Please design the plate that closes the underside of a small pan-tilt camera head and carries the whole head on its tripod screw. The head weighs up to 1 kg and may stand or hang upside down, indoors.

Take the lower end face of the body tube as datum. The tube is 80 mm outside and 70 mm in the bore, with three M2.5 threads in its end on a radius of 37.5 mm, 7.5 mm deep. A motor's encoder, 16 mm across, hangs inside with its end only 1 mm above the datum. Its axis is 24.1 mm off centre and can be shifted 0.7 mm either way.

The tripod thread is a bought stainless insert: 1/4-20 inside, M10 × 1 outside, 8.8 mm long under a 14 mm flange. The underside must be flat, with no screw standing proud. We need 20 a year.

The plate centres on the tube, clears the encoder and takes the tripod load through the middle. It is turned from 6061 bar, then drilled and anodised, since 20 a year pays for no tooling.

The rim is 5 mm thick. A spigot of 69.92 mm rises 2 mm into the 70 mm bore. At full height that spigot would meet the encoder, so a 67 mm recess leaves a 3 mm floor and 3 mm of air under it. The encoder reaches 24.8 + 8 = 32.8 mm from the centre, inside the recess's 33.5 mm.

A central boss 9 mm high gives the insert its full thread. The insert goes in from above, so its flange bears on the boss when the head hangs.

Three 7 mm notches, 2.8 mm deep, sink the 2.5 mm screw heads and leave 2.2 mm under them. An M2.5 × 8 screw then has 5.8 mm of thread in the tube.

The part in OpenSCAD (millimetres):

```openscad
// Bottom plate. Its underside is on z = 0, so the tube's lower end face, the datum, is at z = 5.

$fn = 192;

CLEAR = 2.7;  // M2.5, ISO 273
EDGE = 0.3;
LEAD_IN = 0.5;
SLIP = 0.04;
BODY_D = 80;
TUBE_BORE = 70;
BOTTOM_T = 5;
SPIGOT_H = 2;
RIM_SCREW_R = 37.5;
RIM_NOTCH_D = 7;
RIM_NOTCH_H = 2.8;
BOTTOM_SCREW_A = -58;
RECESS_D = 67;  // clears the pan motor wherever it is slid
RECESS_FLOOR = 3;
INSERT_BOSS_D = 20;
INSERT_D = 10;
INSERT_H = 9;

eps = 0.01;

module three(radius, first) {
    for (k = [0:2])
        rotate([0, 0, first + 120 * k])
            translate([radius, 0, 0])
                children();
}

module bottom_profile() {
    body_r = BODY_D / 2;
    spigot_r = TUBE_BORE / 2 - SLIP;
    spigot_top = BOTTOM_T + SPIGOT_H;
    boss_r = INSERT_BOSS_D / 2;

    polygon([
        [0, 0],
        [body_r - LEAD_IN, 0],
        [body_r, LEAD_IN],
        [body_r, BOTTOM_T - EDGE],
        [body_r - EDGE, BOTTOM_T],
        [spigot_r, BOTTOM_T],
        [spigot_r, spigot_top - LEAD_IN],
        [spigot_r - LEAD_IN, spigot_top],
        [boss_r, spigot_top],
        [boss_r, INSERT_H - EDGE],
        [boss_r - EDGE, INSERT_H],
        [0, INSERT_H]
    ]);
}

module recess() {
    translate([0, 0, RECESS_FLOOR])
        linear_extrude(height = INSERT_H)
            difference() {
                circle(d = RECESS_D);
                circle(r = INSERT_BOSS_D / 2 + 1);
            }
}

module rim_screw_hole() {
    translate([0, 0, -eps]) {
        cylinder(d = CLEAR, h = BOTTOM_T + 2 * eps);
        cylinder(d = RIM_NOTCH_D, h = RIM_NOTCH_H + eps);
    }
}

difference() {
    rotate_extrude() bottom_profile();
    translate([0, 0, -eps])
        cylinder(d = INSERT_D, h = INSERT_H + 2 * eps);
    recess();
    three(RIM_SCREW_R, BOTTOM_SCREW_A) rim_screw_hole();
}
```
